When a survey drone is thrown by hand, its battery tries to slide backward into the electronics. A stop behind the battery is wanted.

Measured from the top of the equipment tray, on the centre line, at the front edge of the antenna's ground plane:
- The battery weighs 290 g and is 47 mm wide. It stands from 2 to 35 mm above the tray, and its rear end is 2 mm ahead of the datum.
- The throw accelerates it at about 5 g.
- The ground plane is a bare aluminium sheet 0.8 mm thick and 96 mm wide, with its underside 35 mm above the tray. Its edge can back the stop up, but must never touch the battery.
- The tray is 1.5 mm thick and has two slots, 10.2 × 1.7 mm, centred 12 mm either side of the centre line and 0.75 mm ahead of the datum.
- Damp air, −10 to 38 °C. 120 a year.

The load is 0.29 × 49 = 14 N. A plate held only at its foot would lever on its joint, so this one stands in the tray and leans on the ground plane 35 mm higher up. Spanning between the two, a 60 mm wide plate of 1.5 mm plywood sees 14 × 35 / 8 = 61 N·mm, or 2.7 MPa.

It is 43 mm high, so it stands about 7 mm above the aluminium. The sheet's edge would cut a soft lithium pack, and the wood covers the middle of it even while the pack is being lifted out. The battery is 47 mm wide, so with a 40 mm plate 3.5 mm of it at each side would pass bare aluminium, which lies only 1.5 mm behind the front of the wood, and a pack lifted out askew could touch it. The plate is therefore 60 mm wide, and reaches 6.5 mm past the battery at each side.

Two tabs, 10 mm wide and 1.5 mm long, drop into the slots and end flush under the tray, where they are glued. The top corners are rounded to 8 mm. The plate is laser-cut birch, and varnish keeps the damp out.

The part in FreeCAD (millimetres):

```python
"""Battery bulkhead. The battery's rear stop. It stands in the tray, and leans on the ground plane, whose edge it covers over its own width.
Drawn lying flat: y is up from the tray's top, z points ahead, and the face at z = 0 leans on the ground plane."""

import FreeCAD as App
import Part
from FreeCAD import Vector

TRAY_T = 1.5
BULKHEAD = (60, 43)  # wide, high: 6.5 mm past the battery at each side, to keep it off the ground plane's edge
BULKHEAD_TABS = (12, 10)

bulkhead = Part.makeBox(BULKHEAD[0], BULKHEAD[1], TRAY_T, Vector(-BULKHEAD[0] / 2, 0, 0))
top_corners = [
    e for e in bulkhead.Edges
    if abs(e.Length - TRAY_T) < 1e-6 and abs(e.CenterOfMass.y - BULKHEAD[1]) < 1e-6
]
bulkhead = bulkhead.makeFillet(8, top_corners)

tabs = [
    Part.makeBox(BULKHEAD_TABS[1], TRAY_T, TRAY_T, Vector(x - BULKHEAD_TABS[1] / 2, -TRAY_T, 0))
    for x in (BULKHEAD_TABS[0], -BULKHEAD_TABS[0])
]
bulkhead = bulkhead.multiFuse(tabs).removeSplitter()

result = bulkhead
Part.show(result)
```
